- Turns one driven wheel of a 20 t cart. Distances are from the wheel's middle plane, outward positive.
- Wheel: hub 250 mm long, bored 85 mm, with a key 22 × 14 × 220 mm. It is pressed on from the outer end.
- Two spherical roller bearings, 80 × 140 × 33 mm, their inner faces at ±147 mm, each clamped by an M80 × 2 nut 18 mm wide.
- Seals: a 100 mm lip just inside each bearing, and a 75 mm lip beyond the inner nut. On the outer side a separate sleeve between hub and bearing carries the lip.
- Coupling: bored 70 mm, its end at −218 mm, with a key 20 × 12 × 80 mm. There is room for the shaft as far as −330 mm.
- Wheel load 103 kN, peak torque 6.6 kN m, 12 rpm, both directions.
- 120 a year.

The bending reverses with every turn and the torque with every change of direction, so I take 42CrMo4, turned, tempered to 30 HRC and ground on its seats.

With the whole load taken at the middle, bending is 103 kN × 327 mm / 4 = 8.4 kN m, or 157 N/mm² at the wheel's keyway. Torsion is highest at the coupling's keyway: 6.6 kN m / 63 cm³ = 105 N/mm².

Diameters step down from one 100 mm collar, between −125 and −147 mm. The wheel is pressed up to one side of it, the inner bearing bears on the other, and its rim is the seal's running face. Outward come 85 and 80 mm; inward 80, 75 and 70 mm, so each part passes the seats before its own. The axle is 507 mm long.

Wheel and coupling seats have 0.09 mm of interference, so the keys aren't hammered when the drive reverses. Bearing seats have 0.02 mm. Each thread starts behind a relief 4 mm wide.

Every inside corner at the shoulders and reliefs has a radius of 0.8 mm. A grinding wheel can't cut a sharp one, and under reversing load cracks start there. The bearings' corners clear the radius, and so does the 1 mm chamfer in the wheel's bore. I ask the coupling's designer for the same 1 mm chamfer in its bore.

The model, in FreeCAD:

```python
"""Drive axle. Z points out of the cart; the wheel is pressed up to the collar, and the coupling up to the seal's land."""

import math
import FreeCAD as App
import Part
from FreeCAD import Vector

WHEEL_W = 250
SPHERICAL, BEARING_AT = (80, 140, 33), 147  # spherical roller bearing 22216
SHAFT_NUT = (80, 105, 18)  # KMK 16, M80 x 2; it stands out of the housing, where a hook spanner reaches it
HOUSING_SEAL, COVER_SEAL = (100, 120, 12), (75, 95, 10)  # DIN 3760
WHEEL_SEAT, STUB_D, STUB_FROM, STUB_END, THREAD_END, RELIEF = 85, 70, 218, 308, 199, (4, 1.5)
PRESS = 0.09  # H7/u6: the fits of wheel and coupling alone carry the peak torque
TIGHT, LEAD_IN = 0.02, 1
FILLET = 0.8  # in every inside corner at the shoulders and reliefs, against fatigue; a 1 mm chamfer in a pressed-on bore clears it
WHEEL_KEY, STUB_KEY, STUB_KEY_AT = (22, 14, 220, 9), (20, 12, 80, 7.5), -263  # DIN 6885 A: width, height, length, depth in the shaft
BEARING_END = BEARING_AT + SPHERICAL[2]


def half_section(*points):
    """A turned outline of (radius, z) points, counter-clockwise, to be revolved about Z. Its inside corners, all square, are rounded."""
    corners = [Vector(r, 0, z) for r, z in points]
    edges, start = [], corners[0]
    for a, b, c in zip(corners, corners[1:], corners[2:]):
        if (b.x - a.x) * (c.z - b.z) < (b.z - a.z) * (c.x - b.x):
            back, ahead = (a - b).normalize(), (c - b).normalize()
            first, last = b + back * FILLET, b + ahead * FILLET
            middle = b + (back + ahead) * (FILLET * (1 - math.sqrt(0.5)))
            edges += [Part.LineSegment(start, first).toShape(), Part.Arc(first, middle, last).toShape()]
            start = last
        else:
            edges.append(Part.LineSegment(start, b).toShape())
            start = b
    edges += [Part.LineSegment(start, corners[-1]).toShape(), Part.LineSegment(corners[-1], corners[0]).toShape()]
    return Part.Face(Part.Wire(edges))


def axle_end():
    """From a bearing's shoulder outward: seat, relief and M80 x 2 thread, as (radius, z)."""
    seat, thread, relief = (SPHERICAL[0] + TIGHT) / 2, SHAFT_NUT[0] / 2, BEARING_END - 0.5
    return [(seat, relief), (thread - RELIEF[1], relief), (thread - RELIEF[1], relief + RELIEF[0]), (thread, relief + RELIEF[0]), (thread, THREAD_END - RELIEF[1]), (thread - RELIEF[1], THREAD_END)]


def keyway(x, z, length, width, height):
    """A round-ended slot along Z, centred at height z, from x outward."""
    r, s = width / 2, (length - width) / 2
    a, b = Vector(x, -r, z - s), Vector(x, -r, z + s)
    c, d = Vector(x, r, z + s), Vector(x, r, z - s)
    outline = Part.Wire([
        Part.LineSegment(a, b).toShape(),
        Part.Arc(b, Vector(x, 0, z + s + r), c).toShape(),
        Part.LineSegment(c, d).toShape(),
        Part.Arc(d, Vector(x, 0, z - s - r), a).toShape(),
    ])
    return Part.Face(outline).extrude(Vector(height, 0, 0))


stub, land, seat, collar, hub, half = (STUB_D + PRESS) / 2, COVER_SEAL[0] / 2, (SPHERICAL[0] + TIGHT) / 2, HOUSING_SEAL[0] / 2, (WHEEL_SEAT + PRESS) / 2, WHEEL_W / 2
section = half_section((0, -STUB_END), (stub - LEAD_IN, -STUB_END), (stub, LEAD_IN - STUB_END), (stub, -STUB_FROM), (land - LEAD_IN / 2, -STUB_FROM), (land, LEAD_IN / 2 - STUB_FROM),
                       (land, -THREAD_END), *[(r, -z) for r, z in reversed(axle_end())],
                       (seat, -BEARING_AT), (collar - LEAD_IN, -BEARING_AT), (collar, LEAD_IN - BEARING_AT), (collar, -half), (hub, -half), (hub, half - 1 - LEAD_IN), (hub - LEAD_IN, half - 1),
                       (seat, half - 1), *axle_end(), (0, THREAD_END))
axle = section.revolve(Vector(0, 0, 0), Vector(0, 0, 1), 360)
for diameter, (width, _, length, depth), z in ((WHEEL_SEAT, WHEEL_KEY, 0), (STUB_D, STUB_KEY, STUB_KEY_AT)):
    axle = axle.cut(keyway(diameter / 2 - depth, z, length, width, depth + 1))

result = axle
Part.show(result)
```
